- Holds one webbing loop of a patient's sling at the end of a hoist's spreader bar.
- The bar is a steel tube, 22.2 mm in diameter, sloping 27.5° down toward its end. The hook sits on top of it.
- Loops are up to 8 mm thick. The carer puts them on by hand.
- A slack loop must not jump off.
- The hook's free end lies on the left, seen from the spreader's hub looking outward.
- Load: 515 N downward when the patient leans, 773 N at proof.
- No sharp edges: hands and webbing touch it.
- 2,400 a year of this hand.

A loop that cannot jump off calls for a closed path with a narrow entry. I bend one from 9.525 mm S355 rod.

A 30 mm shank lies along the bar for welding. The rod then bends up by 52°, which takes it from the bar's slope to about 25° above level. From there it turns over and down through 180°, and on through another 190° in a plane tilted by 30°. The tilt carries the end past the rod's own start on the left, with about 10 mm between them. An 8 mm loop slips through that gap, but has to follow the curl to come off again.

All bends have a 21 mm radius, so one bending tool makes them, and the eye is about 32 mm wide inside. The loop rests 26 mm beyond the shank: 515 N x 26 mm = 13.4 Nm, or 158 MPa in a straight rod. The tight bend raises this about 1.2 times on its inner side, to 190 MPa, and 285 MPa at proof, against 355. The cut ends are deburred, and powder coating covers the welded spreader.

The model, in OpenSCAD:

```openscad
// Right hook. From the shank's inner end, x runs outward along the bar, y up from it, and z to the right, seen from the hub.

$fn = 96;

BAR_LEAN = 40;
BAR_ANGLE = 37;
HOOK_D = 9.525;
HOOK_R = 21;
HOOK_SHANK = 30;
HOOK_LIFT = 25;
HOOK_TWIST = 30;
BAR_SLOPE = asin(sin(BAR_ANGLE) * cos(BAR_LEAN));
eps = 0.05; // degrees that a bend runs into its neighbours

// A shank, a lift, and a full curl that passes beside itself and ends in a tail.
function hook_moves(hand) = [
    ["FEED", HOOK_SHANK],
    ["BEND", round(BAR_SLOPE) + HOOK_LIFT, HOOK_R],
    ["TURN", 180],
    ["BEND", 180, HOOK_R],
    ["TURN", -hand * HOOK_TWIST],
    ["BEND", 190, HOOK_R],
    ["FEED", 12],
];

// The stock runs along the frame's x and bends toward its y.
module piece(moves, i = 0) {
    if (i < len(moves)) {
        move = moves[i][0];
        size = moves[i][1];

        if (move == "FEED") {
            rotate([0, 90, 0])
                cylinder(d = HOOK_D, h = size);
            translate([size, 0, 0])
                piece(moves, i + 1);
        } else if (move == "BEND") {
            r = moves[i][2];
            translate([0, r, 0]) {
                rotate(-90 - eps)
                    rotate_extrude(angle = size + 2 * eps)
                        translate([r, 0])
                            circle(d = HOOK_D);
                rotate(size)
                    translate([0, -r, 0])
                        piece(moves, i + 1);
            }
        } else {
            rotate([size, 0, 0])
                piece(moves, i + 1);
        }
    }
}

piece(hook_moves(-1));
```
